- Carries the rotor of a 900 W servo motor; 19.3 N m peak, 2000 rpm.
- Datum: gearbox face, plus is rearward.
- Gearbox hub: 22 h6 from -70, 8 × 7 key, 55 long, flush with the end, 4 deep in the shaft; M5 end screw.
- Oil seal: lip on 24 mm, between -0.5 and 6.5.
- Front bearing: bore 25, from 11 to 26, shoulder at least 30.6 behind it, 1.2 mm snap ring ahead of it.
- Rotor core with end plates: bore 27.95, from 61.5 to 121.5. Its sheets, from 64 to 119, have a key 2.94 wide and 1.2 high.
- Rear bearing: bore 17, from 160 to 172, shoulder at least 21.2 ahead of it.
- Encoder hub: bore 10.01, seated on a 0.5 mm shim on the end at 183.5, M3 screw.
- Side load: 686 N at -35; thrust 196 N.
- 12,000 a year.

The diameters fall from a 31 mm abutment behind the front bearing toward both ends. Front bearing and snap ring go on from the front, core and rear bearing from behind, and neither the bearings nor the core have to cross a seat larger than their own bore.

Bending peaks at the front bearing. In the relief at its shoulder, 24.4 mm across, the moment is about 35 N m, so the bending stress is 35,000 / 1,430 = 24.5 MPa. The peak torque adds 19,300 / 2,860 = 6.7 MPa of shear, which makes 27 MPa together. Even trebled at the relief's corner that is 81 MPa, and C45 stands about 250 MPa in rotating bending, so its strength is ample. The shaft is turned from bar with the seats ground.

Under the oil seal plain C45 is too soft: the lip needs 45 HRC or more, and untreated bar has about 200 HB, less than 20 HRC. The lip would wear a groove and leak. The 24 mm land, from -2 to 6.5, is therefore induction-hardened to at least 50 HRC and then plunge-ground, which leaves no spiral to pump oil past the lip.

The journals are 25.01 and 17.01 mm for a light press fit. The core's seat is knurled and measures 28 mm over the crests, 0.05 over the core's bore; the program draws it smooth. Reliefs 0.3 mm deep at the shoulders let the grinding wheel run out. The keyway is open at the shaft's end and stops at -15. A second groove, 3 wide and 1.5 deep, clocks the rotor sheets and leaves 0.3 mm under their key. Both ends have a centre and a tapped hole. The centres are 60° cones with mouths of 7 and 4.5 mm, and the seats are ground between them; in 90° cones a 60° grinding centre would bear only on the thread's edge.

The part in build123d (millimetres):

```python
"""Shaft."""

from math import radians, tan
from build123d import *

DRAFT_IN = 2.5
LEAD = 0.5                               # lead-in chamfer
PITCH = {3: 0.5, 4: 0.7, 5: 0.8}
FLANGE = 130
HALF = FLANGE / 2
FRONT_BEARING, REAR_BEARING = (25, 52, 15, 33.6), (17, 40, 12, 24.4)   # 6205, 6203: bore, outside, width, inner ring
FRONT_BEARING_AT, REAR_BEARING_AT = 11, 160
KEEPER_AT = FRONT_BEARING_AT + FRONT_BEARING[2]
SEAL_BORE = 24                           # the seal's land: induction-hardened to 50 HRC or more, then plunge-ground
CLIP_GROOVE_D = 23.9
CLIP_GROOVE_W = 1.3
SHEET_T, SHEETS, STACK_AT = 0.5, 110, 64
STACK_L = SHEETS * SHEET_T
STACK_END_AT = STACK_AT + STACK_L
CORE_SEAT_D = 28
CORE_KEY_W = 3
CORE_KEYWAY = 1.5
PLATE_T = 2.5
SHAFT_D, SHAFT_OUT, SHOULDER_AT = 22, 70, -3
END_THREAD, END_DRILL, END_CENTRE = 12, 16, 7   # M5: depth of thread and of drill, diameter of the centre's mouth
KEY_W = 8
KEY_H = 7
KEY_L = 55
KEYWAY_DEPTH = 4
KEY_TIGHT = 0.01
JOURNAL_AT, JOURNAL_TIGHT, COLLAR_SHAFT_D = 7.5, 0.01, 29.6
ABUTMENT_D, ABUTMENT_L, NECK_D = 31, 4, 21.5               # the 6205 needs a shoulder of 30.6 and the 6203 one of 21.2
RELIEF_W, RELIEF_DEPTH = 2, 0.3
TAIL_D, TAIL_END_AT, TAIL_THREAD, TAIL_DRILL, TAIL_CENTRE = 10, 183.5, 8, 11, 4.5
DOWN = (Align.CENTER, Align.CENTER, Align.MAX)


def lean(depth, degrees=DRAFT_IN):
    """How far a drafted wall moves over its depth."""
    return depth * tan(radians(degrees))


def section(points, plane=Plane.XZ):
    """A closed outline through (u, v) or (u, v, corner radius); on XZ it is a half section to revolve."""
    with BuildSketch(plane) as sketch:
        Polygon(*[p[:2] for p in points], align=None)
        for p in points:
            if len(p) > 2:
                fillet(sketch.vertices().sort_by_distance((p[0], p[1], 0))[0], p[2])
    return sketch.sketch


def tapped(d, thread, drill):
    """A blind tapped hole that goes down from z = 0, with its countersink and the drill's point."""
    core = (d - PITCH[d]) / 2
    with BuildPart() as part:
        revolve(section([(0, 0), (d / 2 + 0.2, 0), (d / 2, -0.2), (d / 2, -thread), (core, -thread), (core, -drill), (0, -drill - lean(core, 20))]), axis=Axis.Z)
    return part.part


FRONT_JOURNAL, REAR_JOURNAL = (FRONT_BEARING[0] + JOURNAL_TIGHT) / 2, (REAR_BEARING[0] + JOURNAL_TIGHT) / 2   # k5
CLIP_AT, CORE_SEAT_AT, CORE_SEAT_END_AT = FRONT_BEARING_AT - CLIP_GROOVE_W, STACK_AT - PLATE_T, STACK_END_AT + PLATE_T + 1
REAR_JOURNAL_END_AT = REAR_BEARING_AT + REAR_BEARING[2] + LEAD
SHAFT_FRONT = [(SHAFT_D / 2 - LEAD, -SHAFT_OUT), (SHAFT_D / 2, LEAD - SHAFT_OUT), (SHAFT_D / 2, SHOULDER_AT), (SEAL_BORE / 2 - 0.3, SHOULDER_AT), (SEAL_BORE / 2, SHOULDER_AT + 2 * LEAD),
               (SEAL_BORE / 2, JOURNAL_AT - 2 * LEAD), (FRONT_JOURNAL, JOURNAL_AT), (FRONT_JOURNAL, KEEPER_AT), (ABUTMENT_D / 2, KEEPER_AT)]
SHAFT_REAR = [(TAIL_D / 2 - LEAD, TAIL_END_AT), (TAIL_D / 2, TAIL_END_AT - LEAD), (TAIL_D / 2, REAR_JOURNAL_END_AT), (REAR_JOURNAL - LEAD, REAR_JOURNAL_END_AT),
              (REAR_JOURNAL, REAR_JOURNAL_END_AT - 2 * LEAD), (REAR_JOURNAL, REAR_BEARING_AT), (NECK_D / 2, REAR_BEARING_AT), (NECK_D / 2, CORE_SEAT_END_AT),
              (CORE_SEAT_D / 2 - LEAD, CORE_SEAT_END_AT), (CORE_SEAT_D / 2, CORE_SEAT_END_AT - 2 * LEAD), (CORE_SEAT_D / 2, CORE_SEAT_AT), (COLLAR_SHAFT_D / 2, CORE_SEAT_AT),
              (COLLAR_SHAFT_D / 2, KEEPER_AT + ABUTMENT_L + 2 * LEAD), (ABUTMENT_D / 2, KEEPER_AT + ABUTMENT_L)]
SHAFT_GROOVES = [(CLIP_GROOVE_D / 2, CLIP_AT, FRONT_BEARING_AT), (FRONT_JOURNAL - RELIEF_DEPTH, KEEPER_AT - RELIEF_W, KEEPER_AT),
                 (CORE_SEAT_D / 2 - RELIEF_DEPTH, CORE_SEAT_AT, CORE_SEAT_AT + CLIP_GROOVE_W), (REAR_JOURNAL - RELIEF_DEPTH, REAR_BEARING_AT, REAR_BEARING_AT + RELIEF_W)]
KEY_FLOOR, KEY_END_AT = SHAFT_D / 2 - KEYWAY_DEPTH, KEY_L - SHAFT_OUT
CORE_KEY_FLOOR = CORE_SEAT_D / 2 - CORE_KEYWAY

with BuildPart() as part:
    revolve(section([(0, -SHAFT_OUT), *SHAFT_FRONT, *SHAFT_REAR[::-1], (0, TAIL_END_AT)]), axis=Axis.Z)
    for r, start, end in SHAFT_GROOVES:
        revolve(section([(r, start), (HALF, start), (HALF, end), (r, end)]), axis=Axis.Z, mode=Mode.SUBTRACT)
    with BuildSketch(Plane((0, KEY_FLOOR, 0), x_dir=(0, 0, 1), z_dir=(0, 1, 0))):
        SlotCenterPoint((-SHAFT_OUT, 0), (KEY_END_AT - KEY_W / 2, 0), KEY_W - KEY_TIGHT)
    extrude(amount=KEY_H, mode=Mode.SUBTRACT)
    with BuildSketch(Plane((0, CORE_KEY_FLOOR, 0), x_dir=(0, 0, 1), z_dir=(0, 1, 0))):   # the groove that clocks both rotor packs
        SlotCenterPoint((CORE_SEAT_END_AT, 0), (STACK_AT - LEAD, 0), CORE_KEY_W)
    extrude(amount=2 * CORE_KEYWAY, mode=Mode.SUBTRACT)
    for z, turn, centre, hole in ((-SHAFT_OUT, 180, END_CENTRE, tapped(5, END_THREAD, END_DRILL)), (TAIL_END_AT, 0, TAIL_CENTRE, tapped(3, TAIL_THREAD, TAIL_DRILL))):
        with Locations(Location((0, 0, z), (turn, 0, 0))):
            add(hole, mode=Mode.SUBTRACT)
            Cone(0, centre / 2, centre / 2 / tan(radians(30)), align=DOWN, mode=Mode.SUBTRACT)   # 60 degrees, as the grinding centres

result = part.part
```
